One plate feeds hydrogen to the fuel cell above it and air to the one below, and carries the rubber seal for both. 500 a year. Datum: plate centre, mm.

- Outline 160 x 75, ducts of 13 at (±66.5, ±22.5). Hydrogen uses (66.5, 22.5) and (-66.5, -22.5); air the others.
- Neighbours' faces: z ±2.78; port rims 0.3 proud. Each has a 1.5 wide wall round a 104 x 54 field with 22 x 4 end bays, and lengthwise ribs, 1 wide, at 2.5 pitch from y 0, 0.1 sunk.
- A 0.18 insulating frame stops the walls; pressed membrane 0.38; bare metal 0.5 apart.
- Moulded-on rubber: beads 4 wide, crests at z ±3.2, squeezed 30%; rings of radius 9.5 round the ducts, runs at x ±76 and y ±33 (±30.5 beyond x ±55.5). None in the ducts.
- A 16 x 1.8 rubber lug crosses edge y -37.5.
- 15 kN, 1 bar.

Start from the stop. A neighbour's face at 2.78 mm less the 0.18 mm frame puts this plate's wall at 2.6 mm. The bead's crest at 3.2 mm is then squeezed by 0.6 mm, and 30% means 2.0 mm of rubber, so the groove floor lies at 1.2 mm.

I keep the land at 1.5 mm and raise the field. Bare faces then stay 1.28 mm apart, and a 0.3 mm collar still clears the neighbour's rim by 0.68 mm. The collars also keep rubber out of the ducts.

Two 1.1 mm holes slant from each port to its own field. Above and below them the groove is interrupted by a 5 mm bridge, which keeps at least 0.5 mm of metal against the moulding pressure. Eighteen 2 mm holes let the rubber tie through, and a notch takes the lug.

The plate is 316L for wet gas, milled from 6 mm bar, since it measures 5.2 mm over the walls. Before moulding it gets a chromium nitride coat, because the oxide film on bare 316L would hinder the current between ribs and membrane.

CAD program (CadQuery, mm):

```python
"""Seal plate."""

from math import cos, hypot, isclose, pi, radians, sin, sqrt, tan
import cadquery as cq

LENGTH, WIDTH, THICK = 160, 75, 3
CORNER_R, EDGE_BREAK = 2.5, 0.3
CUTTER_R = 1.6  # inside corners of grooves and pockets
FACE_Z = THICK / 2
PORT_D, PORT_X, PORT_Y, PORT_BREAK = 13, 66.5, 22.5, 0.15
COLLAR_D = 14.5  # the seal plate's narrow rims keep the rubber out of the ports
RELIEF = 0.3  # rims and collars above the face
RIM_Z = FACE_Z + RELIEF
RIB, CHANNEL, CHANNEL_DEPTH = 1, 1.5, 0.6
PITCH = RIB + CHANNEL
HOOKED_RIBS, BANK_RIBS = 5, 6  # in the middle pass; in each side bank
BANK_X = 47.5  # where a bank's ribs end
HOOK_X, HOOK_LENGTH, HOOK_R = 51, 3, 4
HOOK_ANGLE = 35  # leaves room for a 1 mm cutter
DIVIDER_Y, DIVIDER_R, NOOK_R = (HOOKED_RIBS + 1) / 2 * PITCH, 2.5, 0.8
BANK_Y = DIVIDER_Y + BANK_RIBS * PITCH  # a bank's outermost rib
TURN_X, TURN_Y, TURN_R = BANK_X + PITCH, BANK_Y + PITCH, 1.5  # the rib that turns round each bank
TURN_TIP = DIVIDER_Y + 1.5 * PITCH
FIELD_X, FIELD_Y, FIELD_R = TURN_X + PITCH - RIB / 2, TURN_Y + PITCH - RIB / 2, 2  # the wall's inner face
BAY_WIDTH, BAY_DEPTH, BAY_R = 22, 4, 3.5  # the wall steps out between the ports
WALL = 1.5
BEAD = 4
BEAD_HEIGHT = 1.7
GROOVE_DEPTH, BRIDGE = 0.3, 5  # under each bead, but for a bridge of full thickness over the feeds
GROOVE_Z = FACE_Z - GROOVE_DEPTH
RING_R = 9.5  # bears on the flat face outside a neighbour's rim
RUN_Y, JOG_X, JOG, JOG_R = 33, 53, 2.5, 3
CROTCH_R = 0.5
LINK_D, LINK_PITCH, SIDE_LINKS = 2, 24, 5  # rubber through the plate ties the two beads
LINKS = [
    *[((i - (SIDE_LINKS - 1) / 2) * LINK_PITCH, y) for i in range(SIDE_LINKS) for y in (-RUN_Y, RUN_Y)],
    *[(side * (PORT_X + RING_R), end * LINK_PITCH / 2) for side in (-1, 1) for end in (-1, 1)],
    *[(side * PORT_X, end * (PORT_Y - RING_R)) for side in (-1, 1) for end in (-1, 1)],
]
KEY_LENGTH = 16
KEY_THICK = 1.8
FEED_D, FEED_FAN, FEED_ANGLE = 1.1, 8, 9
SEAL_CROSSING = 10
WELL_X, WELL_LENGTH = FIELD_X - CHANNEL / 2, 6  # down to the middle plane
FEED_LENGTH = 15.5  # from the port's axis
MEA = 0.38  # room for the stack builder's pressed membrane assembly
FRAME = 0.18  # its 0.08 film, with 0.05 of silicone printed on each side to seal against bare steel
SEAT = (MEA - FRAME) / 2  # a fed field's ribs lie this far below its wall
SQUEEZE = 0.3 * (GROOVE_DEPTH + BEAD_HEIGHT)
WALL_Z = FACE_Z + BEAD_HEIGHT - SQUEEZE  # on the seal plate; a neighbour's wall is level with its face
FLOOR_Z = WALL_Z - SEAT - CHANNEL_DEPTH


def cut_both_sides(plate, tool):
    """Cut the plate as it lies, and turned end over end."""
    return plate.cut(tool).cut(tool.rotate((0, 0, 0), (0, 1, 0), 180))


def follow(outline, points):
    """Draw lines and tangent arcs in turn."""
    for line_end, arc_end in zip(points[::2], points[1::2]):
        outline = outline.lineTo(*line_end).tangentArcPoint(arc_end, relative=False)
    return outline


def smooth_block(points, bottom, height):
    outline = cq.Workplane("XY", origin=(0, 0, bottom)).moveTo(*points[-1])
    return follow(outline, points).close().extrude(height)


def slot_points(path, radius, width):
    """The outline of a round-ended slot along a path with rounded corners."""
    corners = [cq.Vector(x, y, 0) for x, y in path]
    runs = [(b - a).normalized() for a, b in zip(corners, corners[1:])]
    trims = [0, *[radius * tan(a.getAngle(b) / 2) for a, b in zip(runs, runs[1:])], 0]
    left, right = [], []
    for i, run in enumerate(runs):
        side = cq.Vector(-run.y, run.x, 0) * (width / 2)
        for point in (corners[i] + run * trims[i], corners[i + 1] - run * trims[i + 1]):
            left.append(point + side)
            right.append(point - side)
    return [(p.x, p.y) for p in left[1:] + right[::-1] + left[:1]]


def field_edge(margin=0):
    """A quarter of the field's outline, from the bay at its end round to the long side."""
    blend = BAY_R * tan(pi / 8)
    step, shift = blend * sqrt(0.5), margin * sqrt(0.5)
    bay_y = BAY_WIDTH / 2 - BAY_DEPTH
    return [
        (FIELD_X + BAY_DEPTH + margin, bay_y - blend),
        (FIELD_X + BAY_DEPTH - step + shift, bay_y + step + shift),
        (FIELD_X + step + shift, BAY_WIDTH / 2 - step + shift),
        (FIELD_X + margin, BAY_WIDTH / 2 + blend),
        (FIELD_X + margin, FIELD_Y - FIELD_R),
        (FIELD_X - FIELD_R, FIELD_Y + margin),
    ]


def field_block(bottom, height, margin=0):
    """The room inside the wall, with a bay at each end, and a margin round it."""
    edge = field_edge(margin)
    half = edge + [(-x, y) for x, y in reversed(edge)]
    return smooth_block(half + [(-x, -y) for x, y in half], bottom, height)


def passes_block(bottom, height):
    """Two dividers, each turning into the wall at one end, lead the gas along the field three times."""
    edge = field_edge()
    bend_x, bend_y = FIELD_X + RIB / 2 - DIVIDER_R, DIVIDER_Y + DIVIDER_R
    bend = (DIVIDER_R + RIB / 2) * sqrt(0.5)
    near, far = DIVIDER_Y - RIB / 2, DIVIDER_Y + RIB / 2
    nook_x = FIELD_X + RIB
    half = [
        (-TURN_X, near), (-TURN_X, far),
        (bend_x, far), (FIELD_X, bend_y),
        *edge[4:],
        *[(-x, y) for x, y in reversed(edge)],
        *[(-x, -y) for x, y in edge[:2]],
    ]
    outline = cq.Workplane("XY", origin=(0, 0, bottom)).moveTo(nook_x, bend_y)
    for way in (1, -1):
        outline = outline.threePointArc(
            (way * (bend_x + bend), way * (bend_y - bend)), (way * bend_x, way * near)
        )
        outline = follow(outline, [(way * x, way * y) for x, y in half])
        outline = outline.lineTo(-way * nook_x, -way * bend_y)
    return (
        outline.close()
        .extrude(height)
        .edges("|Z")
        .filter(lambda e: isclose(abs(e.Center().x), nook_x, abs_tol=1e-4))
        .fillet(NOOK_R)
    )


def channel_block(bottom, height):
    """Hooked ribs from bay to bay; on each side a straight bank and the rib that turns round it."""
    tip_x = HOOK_X + HOOK_LENGTH * cos(radians(HOOK_ANGLE))
    tip_y = -HOOK_LENGTH * sin(radians(HOOK_ANGLE))
    hooked = smooth_block(
        slot_points([(-tip_x, -tip_y), (-HOOK_X, 0), (HOOK_X, 0), (tip_x, tip_y)], HOOK_R, RIB), bottom, height
    )
    turn = smooth_block(
        slot_points(
            [(-TURN_X, TURN_TIP), (-TURN_X, TURN_Y), (TURN_X, TURN_Y), (TURN_X, TURN_TIP)], TURN_R, RIB
        ),
        bottom,
        height,
    )
    banks = (
        cq.Workplane("XY", origin=(0, 0, bottom))
        .pushPoints([(0, side * (DIVIDER_Y + i * PITCH)) for side in (1, -1) for i in range(1, BANK_RIBS + 1)])
        .slot2D(2 * BANK_X + RIB, RIB)
        .extrude(height)
    )
    channels = passes_block(bottom, height).cut(banks)
    for i in range(HOOKED_RIBS):
        channels = channels.cut(hooked.translate((0, (i - (HOOKED_RIBS - 1) / 2) * PITCH, 0)))
    return channels.cut(turn).cut(turn.rotate((0, 0, 0), (0, 0, 1), 180))


def at_crotch(edge):
    """Where a run meets a ring at an angle."""
    x, y = abs(edge.Center().x), abs(edge.Center().y)
    on_ring = isclose(hypot(x - PORT_X, y - PORT_Y), RING_R + BEAD / 2, abs_tol=1e-4)
    return on_ring and not isclose(y, PORT_Y, abs_tol=1e-4)


def track_block(bottom, height):
    """The bead's footprint: four rings, two end runs and two jogged side runs."""
    neck_y = RUN_Y - JOG
    neck_x = PORT_X - sqrt(RING_R**2 - (neck_y - PORT_Y) ** 2)
    half = [(JOG_X, RUN_Y), (JOG_X + JOG, neck_y), (neck_x, neck_y)]
    path = [(-x, y) for x, y in reversed(half)] + half
    side_run = smooth_block(slot_points(path, JOG_R, BEAD), bottom, height)
    base = cq.Workplane("XY", origin=(0, 0, bottom))
    end_runs = base.rarray(2 * (PORT_X + RING_R), 1, 2, 1).rect(BEAD, 2 * PORT_Y).extrude(height)
    rings = (
        cq.Workplane("XY", origin=(0, 0, bottom))
        .rarray(2 * PORT_X, 2 * PORT_Y, 2, 2)
        .circle(RING_R + BEAD / 2)
        .extrude(height)
    )
    return (
        rings.union(end_runs)
        .union(side_run)
        .union(side_run.rotate((0, 0, 0), (0, 0, 1), 180))
        .edges("|Z")
        .filter(at_crotch)
        .fillet(CROTCH_R)
    )


def groove_block(bottom, height):
    """The track, and the room between each ring and its collar."""
    collars = (
        cq.Workplane("XY", origin=(0, 0, bottom))
        .rarray(2 * PORT_X, 2 * PORT_Y, 2, 2)
        .circle(COLLAR_D / 2)
        .extrude(height)
    )
    bridges = (
        cq.Workplane("XY", origin=(0, 0, bottom))
        .rarray(PORT_X + FIELD_X, 2 * PORT_Y, 2, 2)
        .rect(PORT_X - FIELD_X, BRIDGE)
        .extrude(height)
    )
    return (
        track_block(bottom, height)
        .cut(collars)
        .cut(bridges)
        .edges("|Z")
        .filter(lambda e: isclose(abs(abs(e.Center().y) - PORT_Y), BRIDGE / 2, abs_tol=1e-4))
        .fillet(CUTTER_R)
    )


# A plate with a walled field on each face
plate = (
    cq.Workplane("XY")
    .box(LENGTH, WIDTH, THICK)
    .edges("|Z")
    .fillet(CORNER_R)
    .faces("|Z")
    .edges()
    .chamfer(EDGE_BREAK)
    .union(field_block(-WALL_Z, 2 * WALL_Z, WALL))
)
plate = cut_both_sides(plate, field_block(WALL_Z - SEAT, SEAT))
plate = cut_both_sides(plate, channel_block(FLOOR_Z, WALL_Z - FLOOR_Z))

# Four ports inside their collars
collars = (
    cq.Workplane(cq.Plane(origin=(0, 0, -RIM_Z), xDir=(0, 1, 0), normal=(0, 0, 1)))
    .rarray(2 * PORT_Y, 2 * PORT_X, 2, 2)
    .circle(COLLAR_D / 2)
    .extrude(2 * RIM_Z)
)
ports = (
    cq.Workplane("XY", origin=(0, 0, -RIM_Z))
    .rarray(2 * PORT_X, 2 * PORT_Y, 2, 2)
    .circle(PORT_D / 2)
    .extrude(2 * RIM_Z)
)
plate = (
    plate.union(collars)
    .cut(ports)
    .edges("%CIRCLE")
    .filter(lambda e: isclose(e.radius(), PORT_D / 2, abs_tol=1e-4))
    .chamfer(PORT_BREAK)
)

wells = (
    cq.Workplane("XY")
    .pushPoints([(WELL_X, PORT_Y), (-WELL_X, -PORT_Y)])
    .slot2D(WELL_LENGTH, CHANNEL, 90)
    .extrude(FLOOR_Z)
)
plate = cut_both_sides(plate, wells)

# Each side's feed holes: in at one port, out at the diagonally opposite one
feed = cq.Workplane("XY").circle(FEED_D / 2).extrude(FEED_LENGTH).val()
slant = cq.Location((0, 0, -SEAL_CROSSING * tan(radians(FEED_ANGLE))), (0, 1, 0), FEED_ANGLE - 90)
for end in (0, 180):
    for way in (1, -1):
        place = (
            cq.Location((0, 0, 0), (0, 0, 1), end)
            * cq.Location((PORT_X, PORT_Y, 0))
            * cq.Location((0, 0, 0), (0, 0, 1), way * FEED_FAN)
            * slant
        )
        plate = cut_both_sides(plate, cq.Workplane(obj=feed.moved(place)))

plate = cut_both_sides(plate, groove_block(GROOVE_Z, GROOVE_DEPTH))

links = cq.Workplane("XY", origin=(0, 0, -FACE_Z)).pushPoints(LINKS).circle(LINK_D / 2).extrude(THICK)
plate = plate.cut(links)

# The lug's notch, in the middle of the long edge at -Y
key = (
    cq.Workplane("XY", origin=(0, -WIDTH / 2, 0))
    .box(KEY_LENGTH, KEY_THICK, THICK, centered=(True, False, True))
    .edges("|Z and >Y")
    .fillet(CUTTER_R)
)
plate = plate.cut(key)

result = plate
```
